The torso of a reception robot is two formed plastic shells, front and back, 3 mm thick. Their side seams are long and unsupported at the waist, so the edges can step in or out. Design a guide for each side, two a year.

Use the robot's upright axis and the floor as datum. The seam runs up the middle of each side. Around 720 mm height the outer skin is 202 mm from the axis there and nearly upright. It curves round toward front and back on a radius of about 190 mm, the same both ways, and slightly along its height.

The guide stays on the front shell. The back shell is screwed on elsewhere and must slide over the guide from behind, without tools at this point. A hand pressing on the seam gives 50 N. Nothing may show from outside.

No screw is wanted at this place, only a tongue that the back shell slides over. I make it a curved plate, 36 mm from front to back and 50 high, centred on the seam. Half is bonded inside the front shell, and the other 18 mm stands out behind it.

Its outer face follows the shells' inner skin with 0.05 mm to spare, so the back shell's edge can't step in past the front's. It is about 3 mm thick. With 50 N at the tongue's tip the bending is 0.9 N m over 75 mm³, some 12 MPa, which PA12 stands easily.

Sintering gives the double curve directly. Bending sheet to it would need a former for two small pieces. As the torso curves alike to front and back, one shape serves left and right.

Alone, this tongue does only half the work. The back shell's edge can still step out, and a hand on the front shell's edge presses the tongue in with it. So each side has a second plate of the same size, 5 mm above the first, with its middle at 775 mm. It is bonded inside the back shell, and 18 mm of it stands forward inside the front shell, where it bears the same 50 N. The skin leans out some 10 degrees there, so this plate has a shape of its own, which again serves left and right. That makes four plates a year, two of each shape. The program builds both as separate pieces. Its result is the front shell's plate, and back_cleat is the other. The guide was to stay on the front shell, and the second plate doesn't: it comes off with the back shell. But with nothing fixed to the back shell, only a lip over its outside could keep its edge from stepping out, and that would show.

The part in CadQuery (millimetres):

```python
"""Torso cleats of one side. The lower is bonded inside the front half, the upper inside the back half; together they line the halves up."""

import cadquery as cq
import math

sin, cos, tan = (lambda a, f=f: f(math.radians(a)) for f in (math.sin, math.cos, math.tan))
WALL = 3
RIM_R, RIM_Z, RIM_SLOPE = 330, 25, 45
SKIRT_RUNS = [(0, 42), (420, 11), (170, 34), (205, 41), (0, 270)]  # (radius, degrees) or (0, length), from the rim up
TORSO_ROWS = [
    (558, 227, 196, 112, 221), (598, 215, 185, 107, 200), (645, 206, 176, 105, 183), (695, 202, 171, 104, 172),
    (750, 204, 173, 102, 166), (800, 213, 184, 98, 165), (855, 229, 205, 93, 166), (905, 250, 231, 88, 167),
    (945, 271, 255, 85, 166), (985, 287, 277, 82, 163), (1025, 293, 286, 80, 158), (1070, 283, 276, 77, 147),
    (1100, 262, 256, 73, 134), (1125, 231, 225, 67, 119), (1150, 190, 184, 60, 100), (1175, 145, 139, 52, 79),
]
CREASE_BLEND = 6
HEM_TOP = 520
HEM_CREASE = 60
HEM_GAP = 1.5
TORSO_CLEAT, TORSO_CLEAT_Z = (30, 36, 50), 720  # the middle of the front half's plate


def skirt_point(z, inset=0):
    """Radius of the skirt at height z."""
    x, y, heading = RIM_R, RIM_Z, RIM_SLOPE
    for radius, amount in SKIRT_RUNS:
        if radius:
            cx, cy = x - radius * sin(heading), y + radius * cos(heading)
            heading += amount
            x, y = cx + radius * sin(heading), cy - radius * cos(heading)
            if y + inset * cos(heading) >= z:
                turn = math.acos((cy - z) / (radius - inset))
                return cx + (radius - inset) * math.sin(turn)
        else:
            x, y = x + amount * cos(heading), y + amount * sin(heading)
            top = y + inset * cos(heading)
            if top >= z:
                return x - inset * sin(heading) - (top - z) / tan(heading)
    raise ValueError("height above the skirt")


def torso_row(z):
    """Half width, crease and front depth at height z: round where the hem lies on the skirt, smooth through the rows above."""
    if z <= HEM_TOP:
        r = skirt_point(z, -WALL - HEM_GAP)
        return r, r * sin(HEM_CREASE), r * cos(HEM_CREASE), r
    rows = [(HEM_TOP - 1, *torso_row(HEM_TOP - 1)), (HEM_TOP, *torso_row(HEM_TOP)), *TORSO_ROWS]
    k = min(sum(r[0] <= z for r in rows), len(rows) - 1) - 1
    rate = lambda i, j: (rows[i + 1][j] - rows[i][j]) / (rows[i + 1][0] - rows[i][0])

    def slope(i, j):
        if i == len(rows) - 1:
            return rate(i - 1, j)
        before, after = rows[i][0] - rows[i - 1][0], rows[i + 1][0] - rows[i][0]
        return (rate(i - 1, j) * after + rate(i, j) * before) / (before + after)

    h = rows[k + 1][0] - rows[k][0]
    t = (z - rows[k][0]) / h
    return tuple(
        (1 + 2 * t) * (1 - t) ** 2 * rows[k][j] + t * (1 - t) ** 2 * h * slope(k, j)
        + t * t * (3 - 2 * t) * rows[k + 1][j] + t * t * (t - 1) * h * slope(k + 1, j)
        for j in range(1, 5)
    )


def torso_circles(z):
    """Centre and radius of the front panel's arc and of the flank's arc."""
    a, c, d, b = torso_row(z)
    front, flank = (c * c + (b - d) ** 2) / (2 * (b - d)), (d * d + (a - c) ** 2) / (2 * (a - c))
    return (cq.Vector(0, front - b), front), (cq.Vector(a - flank, 0), flank)


def turned(v, angle):
    """The vector v turned about Z by an angle in radians."""
    s, c = math.sin(angle), math.cos(angle)
    return cq.Vector(v.x * c - v.y * s, v.x * s + v.y * c)


def torso_quarter(z):
    """Points and normals from the middle of the front, over the blended crease, to the seam."""
    a, c, d, b = torso_row(z)
    crease = cq.Vector(c, -d)
    (front, big), (flank, small) = torso_circles(z)
    n = turned((crease - front).normalized(), -CREASE_BLEND / big)
    m = turned((crease - flank).normalized(), CREASE_BLEND / small)
    p, q, mean = front + n * big, flank + m * small, (n + m).normalized()
    middle = (p + q) * 0.5 + mean * ((q - p).Length / 2 * math.tan(n.getAngle(m) / 4))
    return [(cq.Vector(0, -b), cq.Vector(0, -1)), (p, n), (middle, mean), (q, m), (cq.Vector(a, 0), cq.Vector(1, 0))]


def torso_section(z, inset):
    """The outline at height z, inset square to the sloping wall."""
    quarter = []
    for k in range(5):
        source = z
        for _ in range(3):
            (point, normal), (above, _), (below, _) = (torso_quarter(source + dz)[k] for dz in (0, 1, -1))
            lean = math.atan(normal.dot(below - above) / 2)
            source = z + inset * math.sin(lean)
        quarter.append(torso_quarter(source)[k][0] - normal * (inset * math.cos(lean)))
    side = [*((p.x, p.y) for p in quarter[1:]), *((p.x, -p.y) for p in quarter[-2::-1])]
    ring = [cq.Vector(x, y, z) for x, y in [*side, *((-x, -y) for x, y in side), side[0]]]
    return cq.Wire.assembleEdges(
        [cq.Edge.makeThreePointArc(*ring[k:k + 3]) for k in range(0, len(ring) - 1, 2)]
    )


def torso_body(inset):
    """The torso as a full solid, inset under its skin."""
    return cq.Solid.makeLoft([torso_section(z, inset) for z in range(270, 1171, 15)])


def torso_cleat(z):
    """The plate with its middle at height z."""
    return (
        cq.Workplane("XY", origin=(torso_row(z)[0] - 5, 0, z - TORSO_CLEAT[2] / 2))
        .box(*TORSO_CLEAT, centered=(True, True, False))
        .intersect(cq.Workplane(obj=torso_body(WALL + 0.05)))
        .cut(cq.Workplane(obj=torso_body(2 * WALL)))
    )


front_cleat = torso_cleat(TORSO_CLEAT_Z)

result = front_cleat
```
